This body guides the two sliders that stop and hold a hand-swung indexing table, 200 a year. In mm from its centre at bench level, y along the stopped pin's travel, they are an upright jaw (y -7 to 17, foot at z 9) and pawl (y -21 to -7), both 14 wide; a Ø5 pin across the jaw at y 0, z 22.5 drops by 5.5, and a Ø4 pin across the pawl at y -11, z 25 drops by 4 and rises by 1.2. The housing seats it at z 10, with four M5 threads at (±18, ±23) and Ø6 dowels at (18, -14) and (-18, 14), in a 48.5 × 60.5 recess under a 25.4 × 59.4 window; it must fit either way round, under screws at z 31.5, over an 18 wide cover, in dry halls, and take 10.3 kN on the jaw at z 39.4.

The blow lands above the body, so the jaw tips in its guide. With 22 mm of guide its foot pushes back with 10.3 × 8.4 / 22 = 3.9 kN, and the top edge of the end wall takes 10.3 + 3.9 = 14.2 kN. The body therefore rises to z 31, 0.5 mm under the passing screws, as a lower one would raise both forces.

It is milled from 42CrMo4 and nitrided, with the guide wire-cut and lapped. Jaw and pawl share one opening of 14 × 38 mm and slide on each other. The opening sits 2 mm off centre, which puts the jaw's cross pin on the middle, in the same place either way round. 

Slots through the 5 mm side walls pass the cross pins, and their upper ends stop them. The flange sinks the screw heads, and two M5 threads in it draw the body off its dowels.

The model, in CadQuery:

```python
"""Latch carrier."""

import math
import cadquery as cq

M3, M4, M5, M6 = (3, 0.5), (4, 0.7), (5, 0.8), (6, 1)
CLEARANCE = {M3: 3.4, M4: 4.5, M5: 5.5, M6: 6.6}  # ISO 273 medium
EDGE = 0.5
SMALL_EDGE = 0.25
DRILL_POINT = 140
GAP = 0.5  # room on each side of the cover, and under the cross pins at their lowest
CARRIER_Z, FLANGE_TOP_Z, CARRIER_TOP_Z = 0.5, 10, 31
CARRIER_L, CARRIER_W, CARRIER_CORNER_R, FLANGE_L, FLANGE_W, FLANGE_CORNER_R = 58, 24, 4, 60, 48, 7
CARRIER_HOLE_X, CARRIER_SCREW_Y, CARRIER_DOWEL_Y = 18, 23, 14
CARRIER_SCREW_Z = 6
CARRIER_BORE_D = 9.5
DOWEL_D = 6
DOWEL_PLAY = 0.02
COVER_W = 18
COVER_T = 3
COVER_SCREW_Y = 24.5
COVER_TAP_DEPTH = 14
COVER_TOP_Z, CHANNEL_W = CARRIER_Z + COVER_T, COVER_W + 2 * GAP
SLIDER_W = 14
SLOT_PLAY = 0.2
GUIDE_CORNER_R = 2
PAWL_RESERVE = 1.2  # the pawl can rise so much further on the taper, which takes up the guide's play, the pins' scatter and wear
JAW_TO = 17
JAW_Z = 9
CROSS_PIN_D = 5
CROSS_PIN_Z = 22.5
PAWL_FROM = -21
PAWL_Z = 7.5
STOP_PIN_D = 4
STOP_PIN_Y = -11
STOP_PIN_Z = 25
GUIDE_Y, GUIDE_L = (PAWL_FROM + JAW_TO) / 2, JAW_TO - PAWL_FROM
JAW_DROP, PAWL_DROP = JAW_Z - COVER_TOP_Z, PAWL_Z - COVER_TOP_Z
PIN_SLOTS = [
    (0, CROSS_PIN_D + SLOT_PLAY, CROSS_PIN_Z + CROSS_PIN_D / 2, CROSS_PIN_Z - CROSS_PIN_D / 2 - JAW_DROP - GAP),
    (STOP_PIN_Y, STOP_PIN_D + SLOT_PLAY, STOP_PIN_Z + STOP_PIN_D / 2 + PAWL_RESERVE, STOP_PIN_Z - STOP_PIN_D / 2 - PAWL_DROP - GAP),
]


def tan(angle):
    return math.tan(math.radians(angle))


CARRIER_SCREWS = [(i * CARRIER_HOLE_X, j * CARRIER_SCREW_Y) for i in (-1, 1) for j in (-1, 1)]
CARRIER_DOWELS = [(way * CARRIER_HOLE_X, -way * CARRIER_DOWEL_Y) for way in (-1, 1)]
CARRIER_PULLERS = [(x, -y) for x, y in CARRIER_DOWELS]
COVER_SCREWS = [(0, way * COVER_SCREW_Y) for way in (-1, 1)]


def core_d(thread):
    """The tap drill."""
    return round(thread[0] - thread[1], 1)


def core_depth(thread, depth):
    """How deep the tap drill goes for a blind thread."""
    return depth + 3 * thread[1]


def tapped_holes(points, z, thread, depth):
    """Chamfered threads with their tap drill, drilled upward from z."""
    r, core_r, drill_depth = thread[0] / 2, core_d(thread) / 2, core_depth(thread, depth)
    hole = (
        cq.Workplane("XZ")
        .polyline([
            (0, 0),
            (r + SMALL_EDGE, 0),
            (r, SMALL_EDGE),
            (r, depth),
            (core_r, depth),
            (core_r, drill_depth),
            (0, drill_depth + core_r / tan(DRILL_POINT / 2)),
        ])
        .close()
        .revolve(360, (0, 0, 0), (0, 1, 0))
        .val()
    )
    return cq.Workplane("XY", origin=(0, 0, z)).pushPoints(points).eachpoint(lambda loc: hole.moved(loc), True)


# Heights are the housing's, so that the cassette's pieces share one set of sizes
flange = (
    cq.Workplane("XY", origin=(0, 0, CARRIER_Z))
    .rect(FLANGE_W, FLANGE_L)
    .extrude(FLANGE_TOP_Z - CARRIER_Z)
    .edges("|Z")
    .fillet(FLANGE_CORNER_R)
)
body = (
    cq.Workplane("XY", origin=(0, 0, FLANGE_TOP_Z))
    .rect(CARRIER_W, CARRIER_L)
    .extrude(CARRIER_TOP_Z - FLANGE_TOP_Z)
    .edges("|Z")
    .fillet(CARRIER_CORNER_R)
)
carrier = (
    flange.union(body)
    .edges(cq.selectors.BoxSelector(
        (-CARRIER_W / 2 - SMALL_EDGE, -CARRIER_L / 2 - SMALL_EDGE, FLANGE_TOP_Z - SMALL_EDGE),
        (CARRIER_W / 2 + SMALL_EDGE, CARRIER_L / 2 + SMALL_EDGE, FLANGE_TOP_Z + SMALL_EDGE),
    ))
    .fillet(EDGE)
)

# One guide for jaw and pawl, which slide on each other
guide = (
    cq.Workplane("XY", origin=(0, GUIDE_Y, 0))
    .rect(SLIDER_W, GUIDE_L)
    .extrude(CARRIER_TOP_Z)
    .edges("|Z")
    .fillet(GUIDE_CORNER_R)
)
carrier = carrier.cut(guide)

# Slots whose upper ends stop the two cross pins
for y, width, top, bottom in PIN_SLOTS:
    carrier = carrier.cut(
        cq.Workplane("YZ")
        .center(y, (top + bottom) / 2)
        .slot2D(top - bottom, width, 90)
        .extrude(FLANGE_W, both=True)
    )

# Channel for the cover, and the holes
channel = cq.Workplane("XY").box(CHANNEL_W, 2 * FLANGE_L, 2 * COVER_TOP_Z).edges("|Y").fillet(EDGE)
carrier = carrier.cut(channel).cut(tapped_holes(COVER_SCREWS, COVER_TOP_Z, M3, COVER_TAP_DEPTH))
carrier = (
    carrier.copyWorkplane(cq.Workplane("XY"))
    .pushPoints(CARRIER_SCREWS)
    .circle(CARRIER_BORE_D / 2)
    .cutBlind(CARRIER_SCREW_Z)
    .copyWorkplane(cq.Workplane("XY"))
    .pushPoints(CARRIER_SCREWS)
    .circle(CLEARANCE[M5] / 2)
    .cutThruAll()
)
carrier = (
    carrier.edges("%CIRCLE")
    .filter(lambda e: abs(2 * e.radius() - CARRIER_BORE_D) < 1e-4 and abs(e.Center().z - CARRIER_SCREW_Z) < 1e-4)
    .fillet(EDGE)
)
carrier = (
    carrier.copyWorkplane(cq.Workplane("XY", origin=(0, 0, FLANGE_TOP_Z)))
    .pushPoints(CARRIER_DOWELS)
    .cskHole(DOWEL_D + DOWEL_PLAY, DOWEL_D + DOWEL_PLAY + 2 * SMALL_EDGE, 90)
)

# Threads by which the cassette is drawn off its dowels
carrier = carrier.cut(tapped_holes(CARRIER_PULLERS, CARRIER_Z, M5, FLANGE_TOP_Z))

result = carrier
```
